- Large gear of the first stage in a robot's base axis; it turns the hollow input of a reducer.
- Datum: end face of the reducer's hub. Hub Ø84, six M5 threads on a 70 mm circle, bore 54. A fixed tube of Ø50 passes through.
- Pinion: 28 teeth, module 1.5, 20°, hardened, 99 mm from the axis. Its teeth stand from 1 mm below the datum to 17 above.
- Pinion torque up to 19.2 N m at about 4,000 rpm, both ways, with little backlash.
- Room: Ø168, 19 mm above the datum; 11 mm free round the hub below it.
- Runs in grease. 500 a year.

The centre distance fixes the teeth: 2 × 99 / 1.5 − 28 = 104. At the pinion's 21 mm radius, 19.2 N m makes a tooth force of 914 N. Over a 16 mm face that bends a tooth of this gear with about 85 MPa, which is modest.

Speed and reversals set the material. The teeth meet at nearly 9 m/s, so I use 16MnCr5, turned, hobbed, case-hardened and ground. Each tooth is 0.08 mm thin for backlash. The face of 16 mm lies inside the pinion's 18, so small height errors don't matter.

Inside the rim the web is only 9 mm thick, which saves inertia and leaves the screw heads below the roof. A low ring on the back slips 3 mm over the hub's Ø84 and centres the gear, so the six screws only clamp. The 54 mm bore continues the hub's own.

The model, in build123d:

```python
"""Centre gear."""

import math
from typing import NamedTuple
from build123d import *

PITCH = {3: 0.5, 4: 0.7, 5: 0.8, 6: 1, 8: 1.25, 10: 1.5, 12: 1.75, 25: 1.5}
CLEAR = {3: 3.4, 4: 4.5, 5: 5.5, 6: 6.6, 8: 9, 10: 11}
PORT_PITCH, PORT_THREAD = 1, 10  # for a grease plug, DIN 908 M10 x 1


class Holes(NamedTuple):
    """Like holes in one face. out points away from the metal; a counterbore is (diameter, depth)."""
    spots: list
    out: Vector
    d: float
    depth: float
    kind: str = "drill"  # or "tap", "tap through", "ream", "sink", "port"
    counterbore: tuple = (0, 0)


def on_z(z, x=0, y=0, way=1):
    return Plane((x, y, z), (1, 0, 0), (0, 0, way))


def polar(r, angle):
    return r * math.cos(math.radians(angle)), r * math.sin(math.radians(angle))


def ring(pcd, n, start=None):
    """Places on a bolt circle; without a start they straddle +X."""
    return [polar(pcd / 2, (180 / n if start is None else start) + 360 * k / n) for k in range(n)]


def holes(face, places, *sizes, **more):
    return Holes([face.from_local_coords(tuple(p)) for p in places], face.z_dir, *sizes, **more)


class Reducer(NamedTuple):
    """A closed reducer with its own output bearing. Its flange seats on z = 0 and its output looks up."""
    name: str
    ratio: float
    flange: tuple  # diameter, from, to
    pilot: tuple  # diameter, end
    body: tuple  # diameter and end of the case on the flange's other side
    bolts: tuple  # circle, count, thread
    output: tuple  # diameter, from, to
    threads: tuple  # circle, count, thread, depth
    dowels: tuple  # the locating pin in the output: circle, count, diameter, length; half of it stands out
    shaft: tuple  # bore, diameter, from, to
    hub: tuple  # diameter and end of the input's hub
    grams: tuple  # case, output, input
    hub_threads: tuple = ()
    mouth: float = 0  # bore of the output, where it is wider than the shaft's

    @property
    def dowel_places(self):
        return ring(*self.dowels[:2], 0)


J1_REDUCER = Reducer("hollow cycloidal reducer 50C, 32.5 to 1, 490 N m", 32.5, (222, 0, 20), (182, -14), (182, 48), (203, 8, 10), (150, -12, 56), (118, 8, 10, 18), (118, 1, 8, 24), (54, 68, -14.5, 46), (84, -25), (5900, 7000, 900), (70, 6, 5, 9))
J1_MODULE = 1.5
J1_WHEEL = 104
BACKLASH = 0.08
WHEEL_FACE = 16
WHEEL_PROFILE = [(27, 0.5), (27.5, 0), (42, 0), (42, -3), (42.6, -3.6), (46, -3.6), (48, 0), (79, 0), (79.5, 0.5), (79.5, 15.5), (79, 16), (72, 16), (68, 9), (27.5, 9), (27, 8.5)]
WHEEL_HOLES = holes(on_z(9), ring(*J1_REDUCER.hub_threads[:2]), CLEAR[5], 9)


def turned(profile, axis=Plane.XY, mode=Mode.ADD):
    """Revolves a closed run of (radius, height) about the normal of axis; a third number rounds its corner."""
    add(revolved(profile, axis), mode=mode)


def revolved(profile, axis=Plane.XY):
    corners = [axis.from_local_coords((r, 0, h)) for r, h, *_ in profile]
    half = Face(Wire.make_polygon(corners))
    for corner, (_, _, *radii) in zip(corners, profile):
        for radius in radii:
            half = half.fillet_2d(radius, half.vertices().sort_by_distance(corner)[:1])
    return Solid.revolve(half, 360, Axis(axis.origin, axis.z_dir))


def pilot_depth(h):
    return h.depth + 2.5 * PITCH[h.d]


def drill(*sets):
    tools = []
    for h in sets:
        r, (wide, deep) = h.d / 2, h.counterbore
        thread, end, pitch = (deep + PORT_THREAD, h.depth, PORT_PITCH) if h.kind == "port" else (h.depth, pilot_depth(h), PITCH[h.d]) if h.kind == "tap" else (0, 0, 0)
        floor = [(r, -thread), (r - pitch / 2, -thread), (r - pitch / 2, -end), (0, -end)] if pitch else [(r, -h.depth), (0, -h.depth)]
        mouth = [(wide / 2, 4), (wide / 2, -deep), (r, -deep - (wide / 2 - r) * (h.kind == "sink"))] if wide else [(r, 0)]
        tools += [revolved([(0, mouth[0][1]), *mouth, *floor], Plane(p, z_dir=h.out)) for p in h.spots]
    add(tools, mode=Mode.SUBTRACT)


def tooth_flank(module, teeth, shift, thinner, radius):
    """Half the angle, in degrees, that a 20 degree involute tooth takes up at a radius."""
    alpha = math.radians(20)
    here = math.acos(min(module * teeth / 2 * math.cos(alpha) / radius, 1))
    return math.degrees((math.pi / 2 + 2 * shift * math.tan(alpha) - thinner / module) / teeth + math.tan(alpha) - alpha - math.tan(here) + here)


def cut_teeth(module, teeth, start, end, shift=0, thinner=0):
    """Hobs the gaps; a tooth points along X."""
    root, tip = module * (teeth / 2 + shift - 1.25), module * (teeth / 2 + shift + 1) + 0.3
    radii = [root + (tip - root) * f for f in (0, 0.5, 1)]
    flank = [(r, tooth_flank(module, teeth, shift, thinner, r)) for r in radii]
    edges, step = [], 360 / teeth
    for k in range(teeth):
        up, down, next_up = ([(*polar(r, step * j + way * a), start) for r, a in flank] for j, way in ((k, -1), (k, 1), (k + 1, -1)))
        edges += [Edge.make_three_point_arc(*up), Edge.make_line(up[-1], down[-1]), Edge.make_three_point_arc(*down[::-1]), Edge.make_line(down[0], next_up[0])]
    add(Solid.extrude(Face(Wire.make_circle(tip + 2, on_z(start)), [Wire(edges)]), (0, 0, end - start)), mode=Mode.SUBTRACT)


with BuildPart() as gear:
    turned(WHEEL_PROFILE)
    drill(WHEEL_HOLES)
    cut_teeth(J1_MODULE, J1_WHEEL, 0, WHEEL_FACE, thinner=BACKLASH)

result = gear.part
```
